- The slider of a linear module: it runs between two rail walls on balls, and a ball screw through it drives it.
- Datum: y from the centre, z from the bench, x from the slider's middle.
- Rail: walls at y ±21.5, screw heads on the floor up to z 7.3. Balls of 4 mm run at y ±20.9, z 16.5, without play, and return at y ±13.9.
- Screw 12 x 5, axis z 23, with 2.5 mm balls on a 12.5 circle. They return at z 12.75 under the axis.
- Deflectors with heads 5.7 wide lift these balls out 6.8 either side of the middle; their stems reach the end caps.
- End caps at x ±25.5: pegs 2.58 x 3 at ±15/11, M2.5 screws at ±16.4/23.5.
- Carriage on top at z 33: M5 screws on 30 x 30, seat 37.5 wide.
- Push 300 N at z 48, stall 1,070 N, payload 30 kg.

Guide and nut both need hard tracks over a tough core. Case-hardening steel gives that in one piece, so no separate nut has to be aligned. The block is milled and bored soft, then case hardened. Top and guide tracks are ground, and the nut groove is lapped.

- **Width:** 40.6, which leaves 1.2 to each wall. The upper part steps in to 37.4 for the carriage seat.
- **Guide tracks:** pointed arches that touch each ball at two places, opposite two more in the rail. They open slightly over the last 6 mm, so a ball takes its load gradually.
- **Nut:** the bore is 13 and clears the screw by 0.5. Counterbores of 15.4 leave 23 mm of nut in the middle.
- **Returns:** 4.3 holes for the guide balls, 2.8 for the nut balls.
- **Notches:** 5.8 wide, cut in from both ends, with a flat floor that the deflectors sit on.
- **Top:** a shallow relief leaves two lands, so the carriage can't rock.

The model, in CadQuery:

```python
"""Block."""

import cadquery as cq
from math import acos, cos, degrees, dist, pi, radians, sin, sqrt, tan

PITCH = {2.5: 0.45, 3: 0.5, 4: 0.7, 5: 0.8}
drill_point = 118
mouth = 0.4  # chamfer at the mouth of tapped holes and seats
edge_break = 0.3
guide_ball = 4
race_y, race_z = 20.9, 16.5
race_r = 2.08  # of each flank, 0.52 of the ball
race_preload = 0.003  # the balls are graded so much larger than their room
race_gauge_r = (guide_ball - race_preload) / 2
race_offset = (race_r - race_gauge_r) * cos(radians(45))
race_crown, race_crown_length = 0.015, 6  # the block's raceways are crowned, so that a ball takes its load gradually
race_ease, race_ease_length = 0.2, 2  # and open to lie just under the turns
oil_groove_d, oil_groove_y = 1.6, 19.45  # relief between the block's flanks
turn_r = 3.5
return_y = race_y - 2 * turn_r
return_d, return_lead_in = 4.3, 0.2
axis_z = 23
lead = 5
nut_ball = 2.5
ball_circle_r = 6.25
arch_r, arch_offset = 1.35, 0.067
block_length = 51
block_width, block_top_width = 40.6, 37.4
block_bottom, block_step_z, block_top = 8, 26, 33
block_chamfer, block_step_fillet = 1.5, 0.75
top_relief_width, top_relief_depth = 20, 0.4
block_hole_pitch = 30
block_thread_depth = 7
nut_bore, nut_length, nut_cbore = 13, 23, 15.4
nut_return_r = 10.25
nut_channel_d = 2.8
tangent_run = sqrt(nut_return_r**2 - ball_circle_r**2)
pickup_angle = 540 - degrees(acos(ball_circle_r / nut_return_r))  # from the top of the screw, at the block's middle
pickup_x = lead * pickup_angle / 360
notch_width, notch_start = 5.8, 1.5
notch_floor_x = pickup_x - nut_ball / 2 - 0.1
cap_screw_y, cap_screw_z, cap_thread_depth = 16.4, 23.5, 4
peg_y = 15
peg_z = 11
peg_hole_d, peg_hole_depth = 2.5, 3.5
BOTH_ENDS = (0, 180)


def mirrored(points):
    """A whole outline from its right half."""
    return points + [(-u, v) for u, v in reversed(points) if u]


def facing(normal, places):
    """Locations for holes in a face with this outward normal."""
    return [cq.Location(cq.Plane(origin=p, normal=normal)) for p in places]


def cut_each(body, cutter, places):
    """The body with the cutter taken out at every place."""
    for place in places:
        body = body.cut(cq.Workplane(obj=cutter.val().moved(place)))
    return body


def turned(profile):
    """A solid of revolution about z from points (r, z)."""
    return cq.Workplane("XZ").polyline(profile).close().revolve(360, (0, 0, 0), (0, 1, 0))


def point_length(d):
    return d / 2 / tan(radians(drill_point / 2))


def drilled_depth(d, depth):
    """The tap drill goes two pitches deeper than the thread."""
    return depth + 2 * PITCH[d]


def tapped_hole(d, depth):
    """Cutter for a blind thread under z = 0."""
    core, bottom = d - PITCH[d], drilled_depth(d, depth)
    return turned([(0, 0), (d / 2 + mouth, 0), (d / 2, -mouth), (d / 2, -depth), (core / 2, -depth), (core / 2, -bottom), (0, -bottom - point_length(core))])


def plain_hole(d, depth):
    """Cutter for a blind drilled hole under z = 0."""
    r = d / 2
    return turned([(0, 0), (r + edge_break, 0), (r, -edge_break), (r, -depth), (0, -depth - point_length(d))])


def bored_hole(d, depth, lead_in=mouth):
    """Cutter for a plain hole with a chamfered mouth under z = 0."""
    return turned([(0, 0), (d / 2 + lead_in, 0), (d / 2, -lead_in), (d / 2, -depth), (0, -depth)])


def turns_of(section, first, last):
    """Cutters for a helical groove about z, a turn each, lying on +x at every whole lead."""
    turn = section.sweep(cq.Wire.makeHelix(lead, lead, ball_circle_r), isFrenet=True).val()
    return [turn.moved(cq.Location((0, 0, k * lead))) for k in range(first, last)]


def ball_groove(side):
    """The section of the ball groove. side: -1 in the screw, 1 in the nut."""
    flank = arch_r - arch_offset
    slant = arch_r * sin(pi / 4) - arch_offset
    depth = sqrt(arch_r**2 - arch_offset**2) - arch_offset
    back = ball_circle_r - side * arch_offset
    return (
        cq.Workplane("XZ")
        .moveTo(back, -flank)
        .threePointArc((ball_circle_r + side * slant, -slant), (ball_circle_r + side * depth, 0))
        .threePointArc((ball_circle_r + side * slant, slant), (back, flank))
        .close()
    )


def raceway(bottom, stations):
    """Cutter for the gothic raceway on +y: what its two flanks' circles share. bottom: 1 in the rail, -1 in the block. stations: (x, how far it is opened there)."""
    flank = turned([(0, stations[0][0]), *[(race_r + opened, x) for x, opened in stations], (0, stations[-1][0])]).val()
    upper, lower = [
        cq.Workplane(obj=flank.moved(cq.Location(cq.Plane(
            origin=(0, race_y - bottom * race_offset, race_z + s * race_offset), xDir=(0, 0, s), normal=(1, 0, 0)))))
        for s in (1, -1)
    ]
    return upper.intersect(lower)


def from_both_ends(length, stations):
    """Stations along a raceway, about its middle, from those at one end: (distance from the end, opening)."""
    return sorted((s * (length / 2 - x), opened) for x, opened in stations for s in (-1, 1))


block_race = from_both_ends(block_length, [(0, race_ease), (race_ease_length, race_crown), (race_crown_length, 0)])
pickup_way = (0, -sin(radians(pickup_angle)), cos(radians(pickup_angle)))
pickup = cq.Plane(origin=(notch_floor_x, 0, axis_z), xDir=pickup_way, normal=(1, 0, 0))
block_outline = mirrored([
    (block_width / 2 - block_chamfer, block_bottom), (block_width / 2, block_bottom + block_chamfer),
    (block_width / 2, block_step_z), (block_top_width / 2, block_step_z),
    (block_top_width / 2, block_top - edge_break), (block_top_width / 2 - edge_break, block_top),
    (top_relief_width / 2, block_top), (top_relief_width / 2, block_top - top_relief_depth)])


def notch_outline(width):
    return (
        cq.Workplane(pickup)
        .center(ball_circle_r, (notch_start + tangent_run) / 2)
        .slot2D(tangent_run - notch_start + width, width, 90)
    )


def make_block():
    half = block_length / 2
    block = (
        cq.Workplane("YZ", origin=(-half, 0, 0))
        .polyline(block_outline).close()
        .pushPoints([(oil_groove_y, race_z), (-oil_groove_y, race_z)]).circle(oil_groove_d / 2)
        .moveTo(0, axis_z).circle(nut_bore / 2)
        .moveTo(0, axis_z - nut_return_r).circle(nut_channel_d / 2)
        .extrude(block_length)
        .edges("|X")
        .filter(lambda e: dist((abs(e.Center().y), e.Center().z), (block_top_width / 2, block_step_z)) < 0.01)
        .fillet(block_step_fillet)
    )

    race = raceway(-1, block_race)
    for end in BOTH_ENDS:
        block = block.cut(race.rotate((0, 0, 0), (0, 0, 1), end))

    for s in (-1, 1):
        block = cut_each(block, bored_hole(return_d, half, return_lead_in),
                         facing((s, 0, 0), [(s * half, t * return_y, race_z) for t in (-1, 1)]))
        block = cut_each(block, bored_hole(nut_cbore, half - nut_length / 2),
                         facing((s, 0, 0), [(s * half, 0, axis_z)]))
        block = cut_each(block, tapped_hole(2.5, cap_thread_depth),
                         facing((s, 0, 0), [(s * half, t * cap_screw_y, cap_screw_z) for t in (-1, 1)]))
        block = cut_each(block, plain_hole(peg_hole_d, peg_hole_depth),
                         facing((s, 0, 0), [(s * half, t * peg_y, peg_z) for t in (-1, 1)]))

    screw_axis = cq.Location(cq.Plane(origin=(0, 0, axis_z), xDir=(0, 0, 1), normal=(1, 0, 0)))
    turns = [turn.moved(screw_axis) for turn in turns_of(ball_groove(1), -3, 3)]
    block = cq.Workplane(obj=block.val().cut(*turns))

    notch = notch_outline(notch_width).extrude(half)
    for end in BOTH_ENDS:
        block = block.cut(notch.rotate((0, 0, 0), (0, 0, 1), end))

    p = block_hole_pitch / 2
    return cut_each(block, tapped_hole(5, block_thread_depth),
                    facing((0, 0, 1), [(x, y, block_top) for x in (-p, p) for y in (-p, p)]))


result = make_block()
```
